Hinged lid over a tow vehicle's electronics; it carries the operator's controls. Datum (x, y): centre line, and the step behind the nose, forward negative; mm.

- Opening: x ±182, y −24.5 to −281, front corners cut at 28° from x ±80. A ledge lies 3 below the surrounding surface; the lid must sit flush.
- Hinge screws M4: x ±114.5 and ±139.5, y −37.5.
- 22.3 holes for buttons: (−94, −120), (−94, −165), (−94, −210), (94, −133), (94, −197); emergency stop (−141, −165).
- Cut-outs: screen 119 × 93 at (0, −165); breaker 19 × 46 at (140, −141), its bracket on M3 at (162, −120) and (162, −136); gauge 33.4 × 21.4 at (142, −195).
- Handle: M5 at (±49, −248).
- Cover plate: M4 at (±160, −106), (−160, −204), (161, −165), (±112, −225).
- Provision for M3 locking screws into the ledge's five holes, heads flush: (0, −269), (±68, −269), (±174, −209).
- Hand loads only; indoors; 200 a year.

The ledge depth settles the thickness: 3 mm sheet lies flush. S235, laser-cut flat and powder-coated, holds every opening in one piece, and cutting them together keeps the controls in line with the cover plate above.

The outline is 362 mm wide and follows the opening with a 1 mm gap, enough for the coating and for swinging up.

Three millimetres is thin for M4 and M5 threads that dealers undo, so the hinge, cover and handle holes are sized for pressed-in nuts: 5.4 mm for M4 and 6.4 mm for M5. The breaker's bracket is light, and its two M3 threads are tapped straight into the sheet, six turns deep.

Five countersunk M3 holes, three along the front and one at each side just behind the facet, take locking screws if a site wants them. Their heads sink about 1.7 mm, which leaves metal under them. Steel between the button holes and the screen's cut-out is 23 mm wide, so a hand on the emergency stop doesn't flex the panel much.

The model, in build123d:

```python
"""Lid."""

import math
from build123d import *

WIDTH = 400
WALL = 6
SKIN = 3
INNER = WIDTH / 2 - WALL
NOSE_Y, NOSE_FLAT, FACET = -298, 84, 28
LID_HALF, LID_INSET, LID_GAP, HINGE_Y = 181, 18, 1, -25
LID_HOLES = [(-174, -209), (-68, -269), (0, -269), (68, -269), (174, -209)]
HINGE_X = 127
HINGE_HOLES = 25
PANEL_SCREWS = [(-160, -106), (160, -106), (-160, -204), (161, -165), (-112, -225), (112, -225)]
ROW_Y, BUTTON_X, BUTTON_HOLE = -165, 94, 22.3  # IEC 60947-5-1 mounting hole
BUTTONS = [(-BUTTON_X, ROW_Y + 45), (-BUTTON_X, ROW_Y), (-BUTTON_X, ROW_Y - 45), (BUTTON_X, ROW_Y + 32), (BUTTON_X, ROW_Y - 32)]
MUSHROOM = (-141, ROW_Y)
SCREEN_CUT = (119, 93)
BREAKER, BREAKER_FOOT_AT = (140, -141), (162, -128)
GAUGE = (142, -195)
HANDLE_Y = -248
HANDLE_HOLES = 98
CLEAR = {3: 3.4, 4: 4.5, 5: 5.5, 6: 6.6, 8: 9}
CLINCH = {4: (5.4, 7.9), 5: (6.4, 8.7)}
SUNK_HEAD = 2.24  # ISO 10642 head, in diameters
UP = Rot(0, 0, 0)


def grid(dx, dy, x=0, y=0):
    """The corners of a rectangle about x, y; its two ends if one side is 0."""
    return [(x + i, y + j) for i in sorted({-dx / 2, dx / 2}) for j in sorted({-dy / 2, dy / 2})]


def nose(inset=0.0, half=INNER):
    """The faceted front in plan, so far inside the nose's outer face (its front is at NOSE_Y), from -half to half."""
    a = math.radians(FACET)
    crease, end = NOSE_FLAT - inset * math.tan(a / 2), NOSE_Y + (half - NOSE_FLAT) * math.tan(a) + inset / math.cos(a)
    return [(-half, end), (-crease, NOSE_Y + inset), (crease, NOSE_Y + inset), (half, end)]


def drill(places, d, depth=None):
    with Locations(*places):
        Hole(d / 2, depth)


def countersink(places, m, depth=None):
    with Locations(*places):
        CounterSinkHole(CLEAR[m] / 2, round(SUNK_HEAD * m + 0.04, 1) / 2, depth, 90)


def on(z, points, way=UP):
    return [Pos(x, y, z) * way for x, y in points]


FIXED_LEAF = [p for s in (-1, 1) for p in grid(HINGE_HOLES, 0, s * HINGE_X, HINGE_Y + HINGE_HOLES / 2)]
LID_LEAF = [(x, y - HINGE_HOLES) for x, y in FIXED_LEAF]
BREAKER_FOOT = grid(0, 16, *BREAKER_FOOT_AT)
HANDLE_SCREWS = grid(HANDLE_HOLES, 0, 0, HANDLE_Y)


def nose_plan(inset, half, back, r):
    with BuildSketch() as plan:
        Polygon(*nose(inset, half), (half, back), (-half, back), align=None)
        fillet(plan.vertices().filter_by(lambda v: v.Y < back - 1 and (abs(v.X) < INNER - 1)), r)
    return plan.sketch


with BuildPart() as lid:
    extrude(nose_plan(LID_INSET, LID_HALF, HINGE_Y - LID_GAP / 2, 6), amount=SKIN)
    with BuildSketch():
        for place, size in (((0, ROW_Y), SCREEN_CUT), (BREAKER, (19, 46)), (GAUGE, (33.4, 21.4))):
            with Locations(place):
                Rectangle(*size)
    extrude(amount=SKIN, mode=Mode.SUBTRACT)
    drill([*BUTTONS, MUSHROOM], BUTTON_HOLE)
    drill(PANEL_SCREWS + LID_LEAF, CLINCH[4][0])
    drill(HANDLE_SCREWS, CLINCH[5][0])
    drill(BREAKER_FOOT, 3)
    countersink(on(SKIN, LID_HOLES), 3)

result = lid.part
```
